Two status lamps on a quadcopter's circuit board shine toward the pilot through its tail. Each needs a window that spreads the light, so that it shows from the side as well as from straight behind.

Take the inner face of the tail wall as datum, with the hole's axis as centre line. The wall is 1 mm thick and the hole 2.2 mm across. The board's edge stands 0.75 mm inside the wall, and nothing may touch it. The window goes in before the board does. Outside, the hatch's band passes 1.9 mm above the hole's axis, and its catch 2.2 mm beside it, toward the middle of the tail; both stand out 1.25 mm or more from the wall. The rest is free space, but the window must not be pushed inward or lost when the tail is knocked.

It carries no load beyond such knocks. With two on each craft, we need 400,000 a year.

Acrylic is clear and moulds cheaply, and a frosted surface in the mould scatters the light without a second operation.

The lens is a small stud, put in from inside and glued. Its 2.1 mm shank leaves 0.05 mm all round for glue in the 2.2 mm hole. A 3.2 mm flange bears on the inner face of the wall, so the lens cannot fall out through the hole. Against a push inward it relies on the glue.

The flange is 0.6 mm thick, which leaves 0.15 mm to the board's edge. Outside, a dome rises 0.6 mm beyond the wall, so that light also leaves sideways. It clears the band by 0.85 mm and the catch by 1.15 mm. The catch shades the side toward the middle of the tail, but from there the other lamp shows.

The shape is round about one axis and parts at the back of the flange. The mould therefore needs no slides, and the lens fits at any angle.

CAD program (CadQuery, mm):

```python
"""Lamp lens. A frosted stud that is glued into the rear wall from inside, and spreads its lamp's light"""

import math

import cadquery as cq

WALL = 1.0
GLUE_GAP = 0.05
LAMP_D, LAMP_FLANGE, LAMP_DOME = 2.2, (3.2, 0.6), 0.6

r, (flange, thick) = LAMP_D / 2 - GLUE_GAP, LAMP_FLANGE
dome_r = (r**2 + LAMP_DOME**2) / (2 * LAMP_DOME)
half = math.asin(r / dome_r) / 2

result = (
    cq.Workplane("XZ")
    .moveTo(0, WALL + LAMP_DOME)
    .lineTo(0, -thick)
    .lineTo(flange / 2, -thick)
    .lineTo(flange / 2 - 0.02, 0)
    .lineTo(r, 0)
    .lineTo(r, WALL)
    .threePointArc(
        (dome_r * math.sin(half), WALL + LAMP_DOME - dome_r * (1 - math.cos(half))),
        (0, WALL + LAMP_DOME),
    )
    .close()
    .revolve(360, (0, 0, 0), (0, 1, 0))
)
```
